We need the part that keeps a turning seam on a robot shoulder shut. Measure from the housing's front face, along the joint axis. A steel bearing rim, 144 mm across, stands out from that face by 8 mm. Round its end sits a loose plastic ring, bore 144.5 and outside 150.5 mm, whose back face lies 6.8 mm from the housing. Your part fills the space between housing and ring, and pushes the ring away from the housing against the next link with 8 to 16 N. More would make the joint drag; less lets splash in.

It turns with the housing and the ring, so nothing rubs on it. It goes on last, over bodies wider than its seat, and a fitter must be able to pull it out of the way by hand and put it back. Expect grease, coolant splash and 0 to 40 °C. Yearly need: 2,000.

It has to pass over wider bodies and then grip, which calls for a closed elastic ring. Moulded NBR does that and resists grease and coolant.

The bore is 142.6 mm, 1.4 mm under the rim, so the band holds itself with about 1 % of stretch. Its body is only 4.8 mm wide in the 6.8 mm space. A solid band pressed between the two faces would push far too hard, and its force would change with every tenth of a millimetre.

The push comes from a lip 0.8 mm thick instead. It starts at the outer edge, slants inward and stands 0.8 mm beyond the space when free. A slot behind it, 0.9 mm wide at the root and 1.9 mm at the tip, gives it room to bend back, so the force stays low. I aim for the middle of the 8 to 16 N band and will measure it on first mouldings.

The outer edges are rounded, by 0.6 mm at the housing's side.

CAD program (FreeCAD, mm):

```python
"""Large joint band."""

import math
import FreeCAD as App
import Part
from FreeCAD import Vector

port_d = 150
main = 144
main_flange = 8
BAND_STRETCH = 1.4
LIP_THICK, LIP_ROOT, LIP_SLOT = 0.8, 0.6, 1.2  # of the band at a turning seam; from the sliding ring to the lip's root; the room behind the lip
RING_PLAY = 0.5

band_wide = main_flange - 1.2
outside = port_d + 0.8


def joint_band_inside():
    """The corners of a joint band from the tip of its lip, round the slot behind that, to its bore. The lip stands over its room by its own thickness."""
    room, bore, tip = band_wide, main - BAND_STRETCH, main + RING_PLAY + 0.5
    slope, body = 2 * (LIP_ROOT + LIP_THICK) / (outside - tip), room - LIP_SLOT - LIP_THICK
    thick = LIP_THICK * math.hypot(1, slope)
    return [(tip, room + LIP_THICK), (tip, room + LIP_THICK - thick), (outside - 2 * LIP_THICK, room - LIP_ROOT + slope * LIP_THICK - thick), (outside - 2 * LIP_THICK, body), (bore, body), (bore, 0)]


def rim(shape, z):
    """The circular edges on the outside diameter at height z."""
    return [e for e in shape.Edges
            if isinstance(e.Curve, Part.Circle)
            and abs(e.Curve.Radius - outside / 2) < 1e-4
            and abs(e.CenterOfMass.z - z) < 1e-4]


# corners as (diameter, z)
corners = [(outside, 0), (outside, band_wide - LIP_ROOT), *joint_band_inside()]
points = [Vector(d / 2, 0, z) for d, z in corners]
half_section = Part.Face(Part.makePolygon(points + points[:1]))
part = half_section.revolve(Vector(0, 0, 0), Vector(0, 0, 1), 360)

part = part.makeFillet(0.6, rim(part, 0))
part = part.makeFillet(0.5, rim(part, band_wide - LIP_ROOT))

result = part
Part.show(result)
```
